The turning door of a robot hangs on an upright spindle. This part holds the spindle's two ball bearings on a 3 mm top plate. Heights count from the plate's upper face.

- Bearings: 8 x 22 x 7. The upper one's top face lies at 35 mm, and the lower one's underside at 4.
- The plate has a 24.3 mm hole on the axis and three 4.5 mm holes on a 40 mm circle. Screws come from below.
- A 12 mm washer and screw head under the lower bearing must stay reachable from below.
- A flange on the spindle turns 38 mm up.
- Loads: 110 N sideways from a belt at height 60.5, and 1 N m from the hanging door.
- Stay within 35 mm of the axis.
- One a robot, 2,000 a year.

Both bearings must share one axis, so I bore their seat in one cut, in a housing turned from aluminium 6061-T6 bar.

The bearings sit at the two ends of the seat, 24 mm apart between centres. About the lower one, the belt and the door put 110 × 53 / 24 + 1,000 / 24 = 285 N on the upper, small for this bearing. The seat is 22.03 mm, so the bearings slide in by hand and are held by retaining compound.

A 4 mm floor stops the lower bearing. Its 18 mm hole passes the 12 mm washer and a driver. The body is 30 mm across, which leaves a 4 mm wall.

The flange is 52 mm across and 7 thick, enough thread for three M4 screws without nuts. A 24 mm pilot, 2 mm deep, centres the housing in the plate without reaching through it. The top ends level with the upper bearing, 3 mm under the turning flange.

The model, in OpenSCAD:

```openscad
// Bearing housing.

$fn = 96;
eps = 0.01;

lead_in = 0.5;
bearing_d = 22;
housing_d = 30;
housing_h = 35;
flange_d = 52;
flange_h = 7;
pilot_d = 24;
pilot_h = 2;
housing_pcd = 40;
housing_floor = 4;
housing_hole = 18;
bearing_seat = bearing_d + 0.03;

seat = bearing_seat / 2;

module half_profile() {
    polygon([
        [housing_hole / 2, -pilot_h],
        [pilot_d / 2 - lead_in, -pilot_h],
        [pilot_d / 2, -pilot_h + lead_in],
        [pilot_d / 2, 0],
        [flange_d / 2, 0],
        [flange_d / 2, flange_h],
        [housing_d / 2, flange_h],
        [housing_d / 2, housing_h - lead_in],
        [housing_d / 2 - lead_in, housing_h],
        [seat + lead_in, housing_h],
        [seat, housing_h - lead_in],
        [seat, housing_floor],
        [housing_hole / 2, housing_floor]
    ]);
}

module housing() {
    difference() {
        rotate_extrude() half_profile();
        for (a = [0, 120, 240])
            rotate([0, 0, a])
                translate([housing_pcd / 2, 0, -eps])
                    cylinder(r = 2, h = flange_h + 2 * eps); // M4
    }
}

housing();
```
